Below the air inlet of a silenced outdoor generator set the base frame is open, and a floor has to close this bay against noise and fingers (IP23) without carrying any equipment. Taking the outer face of the end sill, the centre line and the ground as datum, the sills' undersides lie at 200 mm; the end sill's flange reaches 70 mm inward, the side sills' flanges start 405 mm either side of the centre line, the skid webs stand at 410.2 mm, and the far edge of the bay is a bearer's leg at 370 to 373 mm, ending 203.4 mm above ground. A cable gland measuring 57.7 mm over its corners hangs down through the floor 319 mm from the end and 354 mm toward the front; 400 floors a year are needed.

With nothing standing on it, the floor can be a plain flat sheet: 1.9 mm DC01, laser-cut, welded up against the undersides of the sills and coated with the base.

It measures 352 x 818 mm. The width gives a 4 mm lap under each side sill for the weld, and leaves 1.2 mm to spare on each side between the skid webs. A welded frame's width varies by a millimetre or more, so a sheet of 820 mm, with a 5 mm lap but only 0.2 mm to spare on each side, could jam there. Lengthwise it laps the end sill's flange by 50 mm and ends under the bearer's leg, where a gap of only 3.4 mm remains, too narrow for a finger.

The single hole is 62 mm in diameter. It clears the gland's corners by about 2 mm all round, so the gland can hang through without touching, and the opening beside its flats stays small.

The part in OpenSCAD (millimetres):

```openscad
// Inlet floor. The origin is the middle of its underside, 196 mm in from the
// end sill's outer face and 198.1 mm above ground; x runs toward that end, y to the rear.
// INLET and LOAD_CABLE count x from the set's middle, 1050 mm in from that face.

$fn = 96;

SHEET = 1.9;
WIDTH = 950;
CANOPY_L = 2100;
END = CANOPY_L / 2;
SIDE = WIDTH / 2;
SKID_RECESS = 60;
WEB = SIDE - SKID_RECESS;
ALTERNATOR_FOOT_X = 630;
INLET = [ALTERNATOR_FOOT_X + 48, END - 20];  // x, start and end
LOAD_CABLE = [731, -354];
eps = 0.01;

function middle(span) = (span[0] + span[1]) / 2;
function extent(span) = span[1] - span[0];

difference() {
    linear_extrude(SHEET)
        square([extent(INLET), 2 * (WEB - 6)], center = true);  // 1.2 to spare at each skid's web

    // the load cable's gland hangs through
    translate([LOAD_CABLE[0] - middle(INLET), LOAD_CABLE[1], -eps])
        cylinder(d = 62, h = SHEET + 2 * eps);
}
```
